Rain collects in a plastic landing funnel, and mains electrics stand below it. A tether eyelet passes through the funnel's floor, and the joint between the two must not leak.

From the eyelet's axis: its flange is 50 mm across and lies over the floor. Below the flange a 25 mm collar passes through a 25.5 mm hole and seats on the metal under the funnel, so the gap between flange and floor is always 0.8 mm. Three M3 screws on a 41 mm circle pull the eyelet down through the gap. The water is a few millimetres deep at most. The joint sees frost and summer sun, and is opened now and then for service. We need 150 seals a year.

With the gap fixed at 0.8 mm by the collar, the seal's thickness sets its squeeze, if the screws can press it that far. A 1 mm sheet would have to give by 0.2 mm, or 20%. Solid silicone keeps its volume and the collar blocks its way inward, so the ring would have to spread from 50 to about 54 mm across. Its grip on both faces prevents that, and three M3 screws can't force it: the collar would stay off the metal. Sponge gives way into its own cells, but its thickness can vary by some 0.3 mm, so a 1 mm sheet could lie loose. So the ring is 1.5 mm closed-cell silicone sponge. That is pressed by 0.7 mm, or 47%, however hard the screws are turned. It is enough for a few millimetres of water, and it doesn't push the gasket out from under the flange.

I choose silicone because it stays soft in frost and bears the sun. A flat ring at 150 a year doesn't justify a mould or a die, so it's cut from sheet by laser.

The outside matches the 50 mm flange. The 25 mm hole fits the collar, which centres the ring during assembly. The three screw holes are 3.2 mm, close round the M3 screws, since water could follow a thread down. That alone doesn't stop it: 0.1 mm stays open all round each screw, and rain can creep in under the heads. Each screw therefore needs a rubber-bonded sealing washer under its head. I ask the eyelet's designer for these, 1 mm thick and at most 6.5 mm across, so that they clear the eyelet's lip. The screws must then be 12 mm long instead of 10, which would end 0.3 mm short of the nut's far end. The holes leave 2.9 mm of rubber to the outer edge and 6.4 mm to the collar.

The model, in CadQuery, has the ring as it is before the screws press it:

```python
"""Eyelet gasket."""

import cadquery as cq

EYELET_D = 20
EYELET_FLANGE = 50
EYELET_PCD = 41
EYELET_SEAL_T = 1.5  # closed-cell silicone sponge, pressed to 0.8 under the flange

EYELET_COLLAR = EYELET_D + 5

gasket = (
    cq.Workplane("XY")
    .circle(EYELET_FLANGE / 2)
    .circle(EYELET_COLLAR / 2)
    .extrude(EYELET_SEAL_T)
    .faces(">Z")
    .workplane(origin=(0, 0, 0))
    .polarArray(EYELET_PCD / 2, 0, 360, 3)
    .hole(3.2)
)

result = gasket
```
